A hinged tray stores twelve fibre splices and their slack in a splice closure. The protectors are 2.4 mm across and 40 to 60 mm long, and fibre may not bend tighter than 25 mm. From the hinge axis, two lugs stand at ±17 mm, each 5 mm wide with a 4.3 mm bore and 3.9 mm outer radius, on a deck 2.15 mm below the axis. Seats repeat every 11.5 mm, and the trays hang at 27° to the plate, each lying on the next. Fibres arrive on both sides of the hinge, about 46 mm from the centre. The room is 176 mm wide and reaches 163 mm from the axis. A lid snaps onto the outermost tray only: its two clips, 8 mm wide, catch under the rim at 9.5 and 158 mm from the axis, and its two 4.8 mm pegs stand at ±13.5 mm, 52.5 mm from the axis. Trays are fitted and removed singly by hand, and 48,000 are needed a year.

The hanging angle sets the thickness: 11.5 × sin 27° = 5.2 mm, so the tray is 5.2 mm high, including a 1.2 mm floor. The floor lies 4 mm above the hinge axis, just clear of the lugs.

I mould it in ABS in a straight pull, with the parting stepped down to the pins' axis. Both 4 mm pins point the same way, so the tray slides in sideways. A tine 19.5 mm long then springs out behind a lug. It bends 0.8 mm to let go, at about 0.8% strain, which ABS takes repeatedly.

Slack coils against curved walls under tabs. Two lens-shaped islands with 30 mm flanks let a fibre reverse. There are thirteen splice places, twelve and a spare. In each, the protector lies against two ribs under two sprung hooks; a 40 mm protector still overlaps each rib by 3.5 mm.

The model, in CadQuery:

```python
"""Splice tray: y runs from the hinge axis, z from the floor's underside, 4 mm above that axis."""

import cadquery as cq
from math import atan2, degrees, hypot

draft = 0.6  # on most moulded walls
lug_x, lug_w, lug_r, pin_d = 17, 5, 3.9, 4
pin_play, cheek_w = 0.3, 3.8
tine_l, tine_t, tine_catch = 19.5, 2.6, 0.8  # under the tray
tray_l, tray_h, tray_floor, tray_wall = 158, 5.2, 1.2, 1.4
tray_draft = 1
coil_at, coil_r = (37.5, 41), 31.5  # wall round the slack
tray_crank = 4  # hinge axis under the floor
keel_y = lug_r - tine_catch + tine_t  # from here the cheeks rise toward the floor
island_x, island_y, island_hole_y = 13.5, 39, 13.5
entry_x, entry_y, recess_x, recess_y, recess_wall = 36, 2.6, 20, 10.1, 1.2  # the wall at the hinge steps back to clear the next seat
splice_d, splice_pitch = 2.4, 5.2  # heat-shrink protectors with a steel rod, 40 to 60 long
splice_ys = [first + k * splice_pitch for first, count in ((86, 11), (147.5, 2)) for k in range(count)]  # twelve and a spare
holder_t, holder_rib_x, holder_clip_x = 1.3, 19.5, 11
clip_w, clip_t, clip_hook, clip_tongue = 4, 0.9, 0.4, 2.5
clip_pinch = 0.15  # a protector keeps its clips sprung by this much
catch_w = 8
catch_h = 1.3
catches = ((tray_l, -1), (recess_y - recess_wall / 2, 1))  # face of the rim, way into the tray


def mirrored(rows):
    """Tabs of the right side, and their twins on the left."""
    return rows + [(-x0, y0, -x1, y1, *rest) for x0, y0, x1, y1, *rest in rows]


def pocket(plan, floor, top, taper=draft):
    """The room under an opening at the top, drafted toward its floor."""
    return cq.Workplane().placeSketch(plan).extrude(top - floor, taper=taper).mirror("XY").translate((0, 0, top))


def fence(points, radius, thick, height):
    """A drafted wall through points, with rounded corners."""
    path = cq.Wire.makePolygon(points).fillet(radius)
    return cq.Workplane().add(path.offset2D(thick / 2)).toPending().extrude(height, taper=draft)


def tab_plan(rows, root, grow):
    """Rows of x0, y0 on a wall, x1, y1, width, kind: a round-ended "tab", or a bridge to another wall, "slit"."""
    plan = cq.Sketch()
    for x0, y0, x1, y1, w, kind in rows:
        length, w = hypot(x1 - x0, y1 - y0), w + 2 * grow
        end = length + grow - w / 2 if kind == "tab" else length + root
        at = cq.Location((x0, y0, 0), (0, 0, 1), degrees(atan2(y1 - y0, x1 - x0)))
        plan = plan.push([at * cq.Location(((end - root) / 2, 0, 0))]).rect(end + root, w)
        if kind == "tab":
            plan = plan.push([at * cq.Location((end, 0, 0))]).circle(w / 2)
    return plan.reset().clean()


def tabs(rows, under, top):
    """Fibre retaining tabs; the slanting slit lets a fibre be laid in."""
    plan = tab_plan(rows, 1, 0)
    for x0, y0, x1, y1, w, kind in rows:
        if kind == "slit":
            middle = cq.Location(((x0 + x1) / 2, (y0 + y1) / 2, 0))
            plan = plan.push([middle]).rect(1.2, 1.5 * w, degrees(atan2(y1 - y0, x1 - x0)) + 30, mode="s")
    return cq.Workplane(origin=(0, 0, under)).placeSketch(plan.reset()).extrude(top - under)


def windows(rows, under):
    """The shut-off windows through which the mould reaches the tabs' undersides."""
    return cq.Workplane().placeSketch(tab_plan(rows, 0.5, 0.5)).extrude(under, taper=draft)


def tray_plan():
    corners = ((80, 5, 38), (89, 75, 150), (66, tray_l, 48))  # x, y, radius
    points = [(x, y) for x, y, _ in corners] + [(-x, y) for x, y, _ in corners[::-1]]
    plan = cq.Face.makeFromWires(cq.Wire.makePolygon(points, close=True))
    for _, y, r in corners:
        plan = plan.fillet2D(r, [v for v in plan.Vertices() if abs(v.Y - y) < 0.01])
    return plan.outerWire()


recess_line = [(43, entry_y), (entry_x, entry_y), (recess_x, recess_y), (-recess_x, recess_y), (-entry_x, entry_y), (-43, entry_y)]


def recess_plan():
    line = cq.Wire.makePolygon(recess_line).fillet(12)
    outside = cq.Wire.makePolygon([recess_line[-1], (0, -10), recess_line[0]])
    return cq.Wire.assembleEdges(line.Edges() + outside.Edges())


def islands(inset, height, taper):
    lens = (
        cq.Sketch()
        .push([(19, 0)])
        .circle(30 - inset)
        .push([(-19, 0)])
        .circle(30 - inset, mode="i")
        .reset()
        .clean()
        .vertices("<Y or >Y")
        .fillet(4 - inset)
        .reset()
    )
    island = cq.Workplane().placeSketch(lens).extrude(height, taper=taper).translate((island_x, island_y, 0))
    return island.mirror("YZ", union=True)


tray_tabs = mirrored([(69.2, 119.6, 50, 108, 8, "tab"), (47, 78, 62, 89, 7, "tab"), (47, 78, 30, 65.5, 7, "tab"), (59.2, 19.3, 49, 29.5, 6, "tab"), (44, 6.4, 44, 13, 4, "tab"),
                      (24.1, 38, 68.2, 38, 7, "slit"), (69.3, 45, 83.6, 45, 6, "slit"), (64.7, 129.1, 69.6, 133.2, 6, "slit"),
                      (46.2, 5, 46.2, 2.4, 2.8, "tab"), (30.3, 5.9, 32.7, 11, 4, "tab")])  # the last two are lips over the fibre entries
tray_tabs += [(0, 79.3, 0, 64, 7, "tab"), (0, 11.5, 0, 19.5, 5, "tab"), (-7.5, 54, 7.5, 54, 4, "slit"), (-7.5, 24, 7.5, 24, 4, "slit")]

clip_spots = [(x, y + splice_d / 2 - clip_pinch) for x in (holder_clip_x, -holder_clip_x) for y in splice_ys]
clip_nose_z = tray_floor + splice_d / 2 + 0.9


def splice_clip():
    """An upright on a tongue of the floor; its hook lies on the protector and gives as that is pressed in."""
    return (
        cq.Workplane("YZ", origin=(-clip_w / 2, 0, 0))
        .polyline([(0.05, 0), (clip_tongue + 0.5, 0), (clip_tongue + 0.5, tray_floor), (clip_t + 0.3, tray_floor), (clip_t + 0.05, tray_floor + 0.3), (clip_t, tray_h - 0.6), (0.3, tray_h - 0.6),
                   (-clip_hook, clip_nose_z + 0.2), (-clip_hook, clip_nose_z), (0.03, tray_floor + splice_d / 2 + 0.1)])
        .close()
        .extrude(clip_w)
    )


inside = (
    cq.Sketch()
    .face(tray_plan().offset2D(-tray_wall + 0.1)[0])
    .rect(2 * (entry_x + 3), 2 * recess_y)  # fibre entries beside the hinge
    .clean()
)
rim = cq.Workplane().add(tray_plan()).toPending().extrude(tray_h, taper=tray_draft)
rim = rim.cut(pocket(inside, -1, tray_h, tray_draft))

tray = cq.Workplane().add(tray_plan()).toPending().extrude(tray_floor, taper=tray_draft)
tray = tray.union(cq.Workplane(origin=(0, entry_y, 0)).box(2 * recess_line[0][0], 3, tray_floor, centered=(True, False, False)))
tray = tray.cut(cq.Workplane().add(recess_plan()).toPending().extrude(tray_floor))
tray = tray.cut(  # windows that free the clips
    cq.Workplane()
    .pushPoints([(x, y + (clip_tongue - 1.4) / 2) for x, y in clip_spots])
    .rect(clip_w + 2, clip_tongue + 1.4)
    .extrude(tray_floor)
)
tray = tray.cut(
    cq.Workplane()
    .pushPoints([(s * x, y) for s in (1, -1) for x, y in ((19, tray_l - 2.2), (15, 81.6), (33, 81.6))])
    .rect(7, 1.4)
    .extrude(tray_floor)
)
tray = tray.cut(windows(tray_tabs, tray_h - 1))
tray = (
    tray.union(rim)
    .union(fence(recess_line, 12, recess_wall, tray_h))
    .union(fence([(77, 100), (62, 143), (-62, 143), (-77, 100)], 40, tray_wall, tray_h))
    .union(fence([(62, 72), (46, 80), (-46, 80), (-62, 72)], 25, tray_wall, tray_h))
)

coil = cq.Wire.assembleEdges([
    cq.Edge.makeCircle(coil_r, cq.Vector(*coil_at, 0), cq.Vector(0, 0, 1), start, end)
    for start, end in ((-62, -2.5), (-2.5, 57))
])
tray = tray.union(
    cq.Workplane().add(coil.offset2D(tray_wall / 2)).toPending().extrude(tray_h, taper=tray_draft).mirror("YZ", union=True)
)
tray = tray.union(  # the rim is thicker at the lid's catches
    cq.Workplane()
    .pushPoints([(0, y + 1.3 * way) for y, way in catches])
    .rect(catch_w + 4, 1.6)
    .extrude(tray_h, taper=tray_draft)
)
tray = tray.union(islands(0, tray_h, tray_draft))
tray = tray.union(tabs(tray_tabs, tray_h - 1, tray_h))

# The insides of the islands, and the notches under the rim for the lid's clips
tray = tray.cut(islands(tray_wall, tray_h - tray_floor, draft))
for y, _ in catches:
    tray = tray.cut(cq.Workplane(origin=(0, y, 0)).box(catch_w + 1, 1.6, 2 * catch_h))
tray = tray.cut(
    cq.Workplane(origin=(0, island_y, tray_h - tray_floor))
    .rarray(2 * island_x, 2 * island_hole_y, 2, 2)
    .circle(2.5)
    .extrude(2 * tray_floor)
)

# Holder: each protector lies straight against two ribs, under the hooks of two clips
tray = tray.union(
    cq.Workplane()
    .pushPoints([(x, y - (splice_d + holder_t) / 2) for x in (holder_rib_x, -holder_rib_x) for y in splice_ys])
    .rect(6, holder_t)
    .extrude(tray_h - 1, taper=tray_draft)
)
clip = splice_clip().val()
tray = tray.union(cq.Workplane().pushPoints(clip_spots).eachpoint(lambda loc: clip.moved(loc)))

# Hinge: both pins slide into their lugs from the left and turn freely; the tine snaps in behind
keel = [(keel_y, -tray_crank - 0.1), (15, 0)]
for x in (lug_x, -lug_x):
    tray = tray.union(
        cq.Workplane("YZ", origin=(x - lug_w / 2 - pin_play - cheek_w, 0, 0))
        .polyline([(0, -tray_crank - pin_d / 2), *keel, (15, tray_floor), (5, tray_floor), (-1, -tray_crank + 1.7)])
        .close()
        .extrude(cheek_w)
        .moveTo(0, -tray_crank)
        .circle(pin_d / 2)
        .extrude(cheek_w + lug_w + 1)
    )
tip_x, tine_y = -lug_x + lug_w / 2 + pin_play, lug_r - tine_catch
tray = tray.union(
    cq.Workplane("YZ", origin=(tip_x + tine_l, 0, 0))
    .polyline([(tine_y, -tray_crank - 0.4), *keel, (tine_y, 0)])
    .close()
    .extrude(3)
)
tray = tray.union(cq.Workplane(origin=(tip_x, tine_y, -tray_crank)).box(tine_l + 1, tine_t, 3, centered=False))

result = tray
```
